In the middle of a turntable for glazed bottles stands a fixed cover, which keeps glaze out of the table's 230 mm bore. Heights are from the table's top and positions from its axis. A fixed tube of 114.3 mm diameter comes up through the bore and ends at 12 mm, where it carries the cover. The turning screw heads reach 8 mm high and 136 mm out. Two shoes 45 mm wide and 5 mm thick, which hang from the roof, stand on the cover 332 mm to the left and right, from 72 to 228 mm ahead of the axis; their M5 screws are 82, 140 and 218 mm ahead. At this level, turning parts begin about 480 mm from the axis. A hand may lean on it with 300 N. It is washed every shift, and 20 are made a year.

One flat plate can cover the bore and reach both shoes. It is 720 mm wide at the front, from 65 to 235 mm ahead of the axis, and tapers to the rear. The tapered edges stay 150 mm or more from the axis, so they cover the bore and the ring of screw heads. The front corners reach 426 mm, well inside the turning parts.

Thickness comes from the lean. The front edge stands 178 mm ahead of the tube. Taken as a cantilever 200 mm wide and 5 mm thick, without the shoes' help, it gives 300 × 178³ / (3 × 193,000 × 2,083) = 1.4 mm at the edge, and the screw heads are 4 mm below the plate.

Six M5 threads go right through the plate. With 5 mm shoes, a 10 mm screw ends flush underneath and cannot touch the table.

The outline is laser cut in 304 with 10 mm corner radii; the holes are then drilled and tapped. The laser leaves the plate's edges square and sharp, where hands lean on it and wash it, so a 0.5 mm chamfer runs all round the outline, above and below.

The model, in CadQuery:

```python
"""Deck. Its underside is at z = 0, 12 mm above the table's top; the table's axis is at x = y = 0, and the front is toward -y."""

import cadquery as cq

RUNNER_X = 332
SHOE_SCREW_Y = (-218, -140, -82)
DECK_T = 5
DECK_W = 720
DECK_Y = (-235, -65)
DECK_NOSE = 75


def mirrored(half):
    """A whole outline from the corners of its right half."""
    return [*half, *[(-x, y) for x, y in reversed(half)]]


half = [(DECK_W / 2, DECK_Y[0]), (DECK_W / 2, DECK_Y[1]), (2 * DECK_NOSE, DECK_NOSE), (DECK_NOSE, 2 * DECK_NOSE)]  # its tapered rear roofs the table's bore
deck = (
    cq.Workplane("XY")
    .polyline(mirrored(half))
    .close()
    .extrude(DECK_T)
    .edges("|Z")
    .fillet(10)
    .faces("|Z")
    .edges()
    .chamfer(0.5)  # hands lean on the outline and wash it
    .faces(">Z")
    .workplane(origin=(0, 0, 0))
    .pushPoints([(x, y) for x in (-RUNNER_X, RUNNER_X) for y in SHOE_SCREW_Y])
    .hole(5)
)

result = deck
```
